Up the middle of a robot's base joint run the leads of six motors, and they must be kept out of the grease that surrounds them. The part stands fixed in the base, in a 55 mm H7 bore that starts at the underside of the base's deck, where an O-ring and four M4 threads on a 72 mm circle await it. Measured up from there, it passes a reducer bore of 55.2 mm and a turning gear bored 57 mm, and a 55 mm lip seal, turning with the robot at up to 163°/s, runs on it from 122 to 130 mm; the turret's deck is at 134 mm. The leads need a clear way of at least 40 mm and twist by 165° each way. Yearly need: 800.

A lip seal needs a smooth, round track that resists wear, so this is steel C45, turned from hollow bar. Turning alone leaves it soft, with a fine spiral that can carry grease past the lip, so from 120 to 130.5 mm it is induction-hardened to at least 45 HRC and then plunge-ground to Ra 0.2 to 0.8 µm. The tube is blackened last. The outside is 54.97 mm: it slides into the H7 bore and leaves 1 mm all round inside the turning gear.

The bore is 48 mm, which leaves a wall of 3.5 mm and gives the leads 8 mm more than they need. At 134 mm long the tube passes the seal by 4 mm and ends level with the turret's deck.

The upper end enters the seal from below. A 55 mm seal asks for a lead-in from about 51 mm: an end that narrowed only to 53.8 mm could catch the lip and fold it. Outside, the last 3.5 mm therefore taper to 51 mm, at about 30° to the axis, which leaves a rim 0.9 mm wide at the mouth. The taper is turned smooth and freed of burrs, and is greased before the tube goes in. The model shows the tube's finished shape; the hardening and grinding of the seal's track and the blackening stand as a note in the program.

An 84 mm flange, 4 mm thick, bears against the deck from below, squeezes the O-ring and takes the four screws. The leads rub at the mouths as they twist, so the lower one has a 2 mm chamfer and the upper one is eased by 0.6 mm.

CAD program (FreeCAD, mm):

```python
"""J1 cable tube."""

import math
import FreeCAD as App
import Part
from FreeCAD import Vector

LEAD_IN = 0.5
FIT = 0.03  # comes off a spigot that slides into an H7 seat
CLEAR = {3: 3.4, 4: 4.5, 5: 5.5, 6: 6.6, 8: 9, 10: 11, 16: 17.5}
# The seal's track, from z = 120 to 130.5, is induction-hardened and plunge-ground; the tube is blackened last.
J1_TUBE = dict(d=55, bore=48, length=134, flange=84, flange_t=4, bolts=(72, 4, 4))
SEAL_LEAD = (51, 3.5)  # the taper that opens the lip seal: diameter at its tip, length


def turned(profile):
    """A solid of revolution about the z axis, from corners (r, z)."""
    corners = [Vector(r, 0, z) for r, z in profile]
    half = Part.Face(Part.makePolygon(corners + corners[:1]))
    return half.revolve(Vector(0, 0, 0), Vector(0, 0, 1), 360)


def polar(r, angle):
    return (r * math.cos(math.radians(angle)), r * math.sin(math.radians(angle)))


def ring(bolts, start=0):
    circle, count = bolts[:2]
    return [polar(circle / 2, start + 360 * k / count) for k in range(count)]


def tube_profiles(tube):
    """Outside and inside of a cable tube, from its flange on; both mouths are eased for the cables."""
    r, bore, length, flange, t = (tube["d"] - FIT) / 2, tube["bore"] / 2, tube["length"], tube["flange"] / 2, tube["flange_t"]
    tip, lead = SEAL_LEAD[0] / 2, SEAL_LEAD[1]
    return ([(flange - LEAD_IN, -t), (flange, LEAD_IN - t), (flange, 0), (r, 0), (r, length - lead), (tip, length)],
            [(bore + 2, -t), (bore, 2 - t), (bore, length - 2), (bore + 0.6, length)])


def tube_holes(tube):
    r, t = CLEAR[tube["bolts"][2]] / 2, tube["flange_t"]
    return [Part.makeCylinder(r, t + 2, Vector(x, y, -t - 1))
            for x, y in ring(tube["bolts"], 180 / tube["bolts"][1])]


def turned_piece(profiles, holes):
    outside, inside = profiles
    return turned(outside + inside[::-1]).cut(holes)


result = turned_piece(tube_profiles(J1_TUBE), tube_holes(J1_TUBE))
Part.show(result)
```
